This part carries the stator and both bearings of a drone's outrunner motor and fixes them to a 90 mm housing. Heights count from the housing's top face. There a recess, 30.1 mm across and 2 mm deep, centres the part, and four M4 screws rise 6.5 mm out of the face, evenly spaced on a 45 mm circle. Crossed drain grooves lead out from the recess midway between the screws: three to the rim, the fourth to 24 mm from the axis. The stator has a 56 mm bore and lies between 8 and 28 mm; its wires hang down to 4 mm at radii of 33 to 38 mm. Bearings of 12 × 24 × 6 mm start at 3 and 21 mm. The magnet ring turns from 6 mm upwards, and three leads drop through at 36.6 mm radius, in line with the short groove. The rotor lifts 115 N with up to 5 N m of torque. The motor is air-cooled, gets hot and is open to rain. Yearly need: 1,200.

Stator and bearings must share one axis, so I turn their seats on one piece of 6061, in two chuckings, then mill the openings and anodise it. The bearing bores are 24.02 mm, for bonding: a press fit would loosen as the aluminium warms. A 21 mm shoulder between them sets their places.

The rim is only 2.5 mm thick, which leaves 1.5 mm under the wires and 3.5 mm under the turning ring. The centre is a 7 mm web, so the M4 screws find 6.5 mm of thread. At 5 N m each of them carries 5 / (4 × 0.0225) = 56 N.

Above the web I hollow out the ring between bearing tube and stator seat, leaving walls of 2.5 and 2.2 mm. Four curved openings in the web drain that pocket into the housing's grooves. Six windows, open at the rim, admit cooling air and let rain out; the leads pass through one of them.

CAD program (CadQuery, mm):

```python
"""Motor base."""

import math
import cadquery as cq

LEAD_IN = 0.5
POD_D = 90
MOTOR_SCREW_PCD = 45
PILOT_D, PILOT_H = 30, 1.5
BASE_T, BASE_WEB, BASE_SHOULDER_D = 2.5, 7, 59
BASE_WINDOWS, BASE_WINDOW = 6, (38.6, 14, 18)  # radius, span, width: open at the rim
BASE_POCKET, BASE_KIDNEY = (29, 51.5), (20.3, 36, 10)  # kidney: radius, span, width
STATOR_BORE = 56
STATOR_Z = 8
BEARING = (12, 24, 6)  # 6901
BEARING_Z, BEARING_SHOULDER_D, BEARING_PLAY = (3, 21), 21, 0.02  # bonded: a press would let go in the warm aluminium

TUBE_TOP, RACE_SEAT_R = BEARING_Z[1] + BEARING[2], (BEARING[1] + BEARING_PLAY) / 2
BASE_OUTSIDE = [
    (PILOT_D / 2 - 0.3, -PILOT_H), (PILOT_D / 2, 0.3 - PILOT_H), (PILOT_D / 2, 0), (POD_D / 2, 0), (POD_D / 2, BASE_T), (BASE_SHOULDER_D / 2, BASE_T),
    (BASE_SHOULDER_D / 2, STATOR_Z), (STATOR_BORE / 2 - 0.03, STATOR_Z), (STATOR_BORE / 2 - 0.03, TUBE_TOP - LEAD_IN), (STATOR_BORE / 2 - 0.03 - LEAD_IN, TUBE_TOP),
]
BASE_INSIDE = [
    (RACE_SEAT_R + 0.3, TUBE_TOP), (RACE_SEAT_R, TUBE_TOP - 0.3), (RACE_SEAT_R, BEARING_Z[1]), (BEARING_SHOULDER_D / 2, BEARING_Z[1]),
    (BEARING_SHOULDER_D / 2, BEARING_Z[0] + BEARING[2]), (RACE_SEAT_R, BEARING_Z[0] + BEARING[2]), (RACE_SEAT_R, LEAD_IN - PILOT_H), (RACE_SEAT_R + LEAD_IN, -PILOT_H),
]


def arc_slot(radius, span, width):
    """A slot bent round the origin, on the +X side."""
    inner, outer = radius - width / 2, radius + width / 2
    c, s = math.cos(math.radians(span / 2)), math.sin(math.radians(span / 2))
    return (
        cq.Workplane("XY")
        .moveTo(inner * c, -inner * s)
        .threePointArc((inner, 0), (inner * c, inner * s))
        .tangentArcPoint((outer * c, outer * s), relative=False)
        .threePointArc((outer, 0), (outer * c, -outer * s))
        .tangentArcPoint((inner * c, -inner * s), relative=False)
        .close()
    )


base = cq.Workplane("XZ").polyline(BASE_OUTSIDE + BASE_INSIDE).close().revolve(360, (0, 0, 0), (0, 1, 0))
base = base.cut(
    cq.Workplane("XY").workplane(offset=BASE_WEB).circle(BASE_POCKET[1] / 2).circle(BASE_POCKET[0] / 2).extrude(TUBE_TOP)
)

# air comes in and rain runs out here; the phase leads pass one of them
window = arc_slot(*BASE_WINDOW).extrude(BASE_T)
for k in range(BASE_WINDOWS):
    base = base.cut(window.rotate((0, 0, 0), (0, 0, 1), 360 * k / BASE_WINDOWS))

kidney = arc_slot(*BASE_KIDNEY).extrude(BASE_WEB)
for k in range(4):
    base = base.cut(kidney.rotate((0, 0, 0), (0, 0, 1), 90 * k))

base = base.cut(cq.Workplane("XY").polarArray(MOTOR_SCREW_PCD / 2, 45, 360, 4).circle(4 / 2).extrude(BASE_WEB))

result = base
```
